This part carries a lift between two stacks. Datum: centre of the guide block's top; x along travel, y rearward, z up, mm.

- Guide block: M3 at (±12.5, ±12.5)
- Lift rail on top: five M3, x −105 to −5, y 0
- M4 from below: motor plate (84, 25/45), bearing plate (41, 28/42), arm bracket (32, ±10)
- Home sensor: M2 at (−55, 35), (−65, 35)
- Belt: underside at z 8, y −38; clamp M3 at (0, −44.5), (0, −31.5)
- Stop pin below: 6 mm, (35, 49)
- Cable ties: (45, 75.5), (45, 86.5), (−25, 48.5)
- Slider's tongue, 6 long, 8 wide, down to z 1 at y 35: stop its left face at x −46.5 and 10
- M5 transport screw from the rear: x 45, z 4, tip at y 93

The lift screw pulls 90 N at z 59.5. Keep within x ±124. 200 yearly.

The belt runs 8 mm above the guide block, so an 8 mm plate lets it lie on the top face under its clamp. I cut the plate by laser from 6061 aluminium, drill and tap it, ream the stop pin's hole for a press fit, and anodise it.

Motor, bearing, rail and arm bracket all stand on this one plate, so the screw's pull closes within it. The moment about the plate's mid-plane is 90 × 55.5 = 5,000 N mm; across the 70 mm beside the slot, less the screw holes, that is about 7 MPa.

The slot is 62.5 mm long, and its ends stop the 6 mm tongue after 56.5 mm. Screws from below are countersunk, which keeps the underside flat. A finger 16 mm wide reaches back to y 99.5 with a 5.5 mm hole in its end, 7.5 mm deep, for the transport screw. A shorter one, 22 mm wide, carries the belt clamp at the front. The plate is 236 mm long, enough to support the whole rail.

The model, in build123d:

```python
"""Carriage."""

from math import cos, radians
from build123d import *

SENSOR_HOLES = (8, 18)
TIE_HOLE = 4.5
STAGE_TIES = {"c1": (45, 81, 0), "c2": (-25, 54, 180)}
PLATE_T = 8
X_RAIL = dict(w=15, h=10, length=230, pitch=40, count=6, sink=4.5, top=16, block=(58.8, 32), holes=25, thread=4)
Z_RAIL = dict(w=12, h=8, length=120, pitch=25, count=5, sink=4.5, top=13, block=(45.4, 27), holes=20, thread=3.5)
STOP_PIN, STOP_D = (35, 49), 6
TONGUE = (45, 99.5)
BELT_Y = -38
CLAMP_SCREWS = [(0, BELT_Y - 6.5), (0, BELT_Y + 6.5)]
Z_MOTOR_FEET = (-10, 10)
BEARING_FEET = (-7, 7)
LINK_L = 96
LINK_ANGLE = 29
LINK_SPAN = 64
BAR_L = 76
RUN = LINK_L * cos(radians(LINK_ANGLE))
PIVOTS = (-LINK_SPAN / 2, LINK_SPAN / 2)
CLEVIS_SCREWS = [(0, -10), (0, 10)]
SLIDE = 56
OVERRUN = 0.5
Z_RAIL_X = -55
SCREW_Y = 35
ARM_X = BAR_L / 2 - RUN
ARM_T = 6
BEARING_X = 37
Z_MOTOR_X = 88
DOWEL_FIT = 0.02                                # holes for dowel pins are reamed so much under
FACING = {"+z": Rot(0, 0, 0), "-z": Rot(180, 0, 0), "-y": Rot(90, 0, 0), "+y": Rot(-90, 0, 0), "+x": Rot(0, 90, 0), "-x": Rot(0, -90, 0)}
CUT = Mode.SUBTRACT


def spots(points, level=0, out="+z"):
    """Places on the face that looks toward `out` at that level; the points give the other two axes."""
    k = "xyz".index(out[1])
    return [Pos(*p[:k], level, *p[k:]) * FACING[out] for p in points]


def moved(points, x=0, y=0):
    return [(u + x, v + y) for u, v in points]


def row(xs, y=0):
    return [(x, y) for x in xs]


def column(ys, x=0):
    return [(x, y) for y in ys]


def both(size):
    return -size, size


def drill(places, d, depth):
    with Locations(*places):
        Cylinder(d / 2, depth, align=(Align.CENTER, Align.CENTER, Align.MAX), mode=CUT)


def sink(places, d, depth):
    """A clearance hole, countersunk for ISO 10642."""
    drill(places, {3: 3.4, 4: 4.5, 5: 5.5}[d], depth)
    with Locations(*places):
        Cone(0, 1.12 * d, 1.12 * d, align=(Align.CENTER, Align.CENTER, Align.MAX), mode=CUT)


def rail_holes(rail):
    return row((i - (rail["count"] - 1) / 2) * rail["pitch"] for i in range(rail["count"]))


def block_holes(rail):
    return [(x, y) for x in both(rail["holes"] / 2) for y in both(rail["holes"] / 2)]


Z_HOME = (ARM_X - OVERRUN - 0.5, SCREW_Y)
STAGE_SCREWS = (column(Z_MOTOR_FEET, Z_MOTOR_X - PLATE_T / 2) + column(BEARING_FEET, BEARING_X + PLATE_T / 2))
STAGE_SCREWS = moved(STAGE_SCREWS, 0, SCREW_Y) + moved(CLEVIS_SCREWS, PIVOTS[1])

with BuildPart() as carriage:
    x, y = TONGUE
    with BuildSketch() as outline:
        Polygon((-118, -25), (-11, -25), (-11, BELT_Y - 11), (11, BELT_Y - 11), (11, -25), (118, -25), (118, 57),
                (x + 8, 57), (x + 8, y), (x - 8, y), (x - 8, 57), (-80, 57), (-118, 19), align=None)
        fillet(outline.vertices(), 3)
        with Locations((ARM_X - OVERRUN, SCREW_Y)):
            RectangleRounded(OVERRUN + ARM_T + SLIDE, 12, 1, align=(Align.MIN, Align.CENTER), mode=CUT)
    extrude(amount=PLATE_T)
    drill(spots(block_holes(X_RAIL), PLATE_T), 3.4, PLATE_T)
    drill(spots(moved(rail_holes(Z_RAIL), Z_RAIL_X) + CLAMP_SCREWS, PLATE_T), 3, PLATE_T)
    drill(spots(moved(row(-x for x in SENSOR_HOLES), *Z_HOME), PLATE_T), 2, PLATE_T)
    drill(spots([STOP_PIN], PLATE_T), STOP_D - DOWEL_FIT, PLATE_T)
    drill(spots([(u, v - 5.5) for u, v, _ in STAGE_TIES.values()] + [(x, STAGE_TIES["c1"][1] + 5.5)], PLATE_T), TIE_HOLE, PLATE_T)
    drill(spots([(x, PLATE_T / 2)], y, "+y"), 5.5, 7.5)
    sink(spots(STAGE_SCREWS, 0, "-z"), 4, PLATE_T)

result = carriage.part
```
